- Job: the hinge pin between the two levers of a hand-held can opener. It also clamps a head plate to the fixed lever.
- Datum: the back face of the fixed lever.
- In front of the datum: the fixed lever, 2.5 mm, then the plate, 2 mm, both with 6 mm holes. They must not move on each other. The knob shaft's bush, riveted through both 21 mm from the pin, keeps them from turning.
- Behind the datum: the moving lever, 2.5 mm thick with an 8 mm hole. It swings through 40° and must stay free.
- Load: 300 N of squeeze at 95 mm works against the cutter at 17 mm, which puts about 2,000 N across the pin.
- Greased at assembly; washed by hand.
- 300,000 a year, set in a press.

One pin must clamp two sheets and leave a third free, so it has a shoulder. The shoulder is 7.8 mm across and 2.7 mm long, which gives the moving lever 0.2 mm of play both ways. The press force passes through the shoulder, which has 48 mm² against the peened head's 64 mm². Too hard a squeeze swells it in the 8 mm hole and binds the lever, so the force must be set on trial rivets, with the lever still free after peening.

The tail swells to fill the 6 mm holes and is peened over the plate to a head 9 mm across and 1.5 mm high. The formed head behind the moving lever is 12 mm across and 2 mm high, so it laps 2 mm round the 8 mm hole.

In shear the tail sees 2,000 N / 28 mm² = 71 MPa. Type 304 stainless carries that, resists washing and is still soft enough to peen. Cold heading forms the head and shoulder without cutting.

CAD program (CadQuery, mm):

```python
"""Pivot rivet. The moving lever turns on the shoulder; the tail, below z = 0, clamps fixed lever and head plate."""

from math import pi
import cadquery as cq

PLAY = 0.2
PLATE_T = 2
LEVER_T = 2.5
RIVET_HOLE, PIVOT_HOLE, RIVET_HEAD, RIVET_PEEN = 6, 8, (12, 2), (9, 1.5)


def button(d, h):
    """A low round-edged head that stands on z = 0."""
    return cq.Workplane("XY").circle(d / 2).extrude(h).faces(">Z").edges().fillet(0.8 * h)


def rivet_tail(hole, length, peen, peened):
    """A tail that stands on z = 0: swollen to its hole and peened over, or as headed."""
    if peened:
        return (
            cq.Workplane("XY")
            .circle(hole / 2)
            .extrude(length)
            .union(button(*peen).translate((0, 0, length)))
        )
    r = (hole - PLAY) / 2
    volume = rivet_tail(hole, length, peen, True).val().Volume()
    return cq.Workplane("XY").circle(r).extrude(volume / (pi * r * r))


peened = True

tail = rivet_tail(RIVET_HOLE, LEVER_T + PLATE_T, RIVET_PEEN, peened)

result = (
    cq.Workplane("XY")
    .circle((PIVOT_HOLE - PLAY) / 2)
    .extrude(LEVER_T + PLAY)
    .union(button(*RIVET_HEAD).translate((0, 0, LEVER_T + PLAY)))
    .union(tail.rotate((0, 0, 0), (1, 0, 0), 180))
)
```
